- Hand knob on top of a vertical M12 × 1.75 screw that sets a cutting depth. The user wants to set it to within 0.3 mm by feel.
- The full range is about 16 turns, at up to about 1 N·m.
- It holds a brass insert, flush with its underside, that may neither turn nor pull out: a hexagon 17 mm across flats and 18 mm high, waisted to 15 mm over 3 mm at mid-height, with an M12 thread through it.
- A jam nut, 18 mm across flats, is tightened against the underside, and fingers should stay clear of it.
- At the highest setting the underside is 228 mm above the bench; the machine may not exceed 280 mm.
- Dusty workshop, greasy hands. 3,000 a year.

A turn moves the screw 1.75 mm, so with seven lobes one lobe's step is 0.25 mm, and the user can count the setting by touch. Over the lobes the star measures 47 mm; 1 N·m then takes about 43 N at the rim, shared between the fingers.

A neck 27 mm wide lifts the star 12.5 mm above the jam nut. About 3.5 mm of wall surrounds the insert's corners there, the hexagon carries the torque, and the waist keeps the insert from pulling out. The top is closed and slightly domed, with 8 mm over the insert. The total height of 26 mm leaves room under the limit.

I compression-mould it in bakelite, which is stiff and doesn't creep away from the brass under a tight jam nut. The mould parts under the star, and the sides of lobes and neck have 1° of draft from there. The upper rim is rounded to 1.5 mm for the palm.

The model, in build123d:

```python
"""Knob."""

from math import asin, degrees, radians, sin, tan
from build123d import *

DRAFT = 1
M12 = 12
KNOB_D, KNOB_H, KNOB_DOME, KNOB_EDGE, NECK_D, NECK_H = 47, 13.5, 3.5, 1.5, 27, 12.5
LOBES = 7
LOBE_R = 4.5
HOLLOW_R = 11
INSERT_AF, INSERT_H, INSERT_WAIST, INSERT_GROOVE = 17, 18, 15, 3
LOW = (Align.CENTER, Align.CENTER, Align.MIN)


def turned(*profile):
    """A solid of revolution about Z, from (radius, height) corners."""
    with BuildPart() as part:
        with BuildSketch(Plane.XZ):
            Polygon(*profile, align=None)
        revolve(axis=Axis.Z)
    return part.part


def ring(bore, outside, height):
    return turned((bore / 2, 0), (outside / 2, 0), (outside / 2, height), (bore / 2, height))


def make_knob_insert():
    with BuildPart() as part:
        with BuildSketch():
            RegularPolygon(INSERT_AF / 2, 6, major_radius=False)
        extrude(amount=INSERT_H)
        with Locations((0, 0, (INSERT_H - INSERT_GROOVE) / 2)):
            add(ring(INSERT_WAIST, 2 * INSERT_AF, INSERT_GROOVE), mode=Mode.SUBTRACT)
        Hole(M12 / 2)
    return part.part


def knob_body():
    """The mould parts under the star."""
    top, rim, centre = NECK_H + KNOB_H, KNOB_D / 2 + 1, KNOB_D / 2 - LOBE_R
    wrap = 180 / LOBES + degrees(asin(centre * sin(radians(180 / LOBES)) / (LOBE_R + HOLLOW_R)))  # where a lobe runs into a hollow
    ends = [(Vector(centre, 0) + Vector(LOBE_R, 0).rotate(Axis.Z, side * wrap)).rotate(Axis.Z, k * 360 / LOBES) for k in range(LOBES) for side in (-1, 1)]
    with BuildPart() as part:
        with BuildSketch(Plane.XY.offset(NECK_H)):
            with BuildLine():
                for a, b, c in zip(ends[::2], ends[1::2], ends[2::2] + ends[:1]):
                    RadiusArc(a, b, -LOBE_R)
                    RadiusArc(b, c, HOLLOW_R)
            make_face()
        extrude(amount=KNOB_H + 1, taper=DRAFT)
        with BuildSketch(Plane.XZ):
            with BuildLine():
                Polyline((0, top), (0, 0), (rim, 0), (rim, top - KNOB_DOME))
                TangentArc((0, top), (rim, top - KNOB_DOME), tangent=(1, 0))
            make_face()
        revolve(axis=Axis.Z, mode=Mode.INTERSECT)
        fillet(part.faces().sort_by(Axis.Z)[-1].outer_wire().edges(), KNOB_EDGE)
        Cone(NECK_D / 2 - NECK_H * tan(radians(DRAFT)), NECK_D / 2, NECK_H, align=LOW)
    return part.part


with BuildPart() as part:
    add(knob_body())
    add(make_knob_insert(), mode=Mode.SUBTRACT)
    Cylinder(M12 / 2, INSERT_H, align=LOW, mode=Mode.SUBTRACT)

result = part.part
```
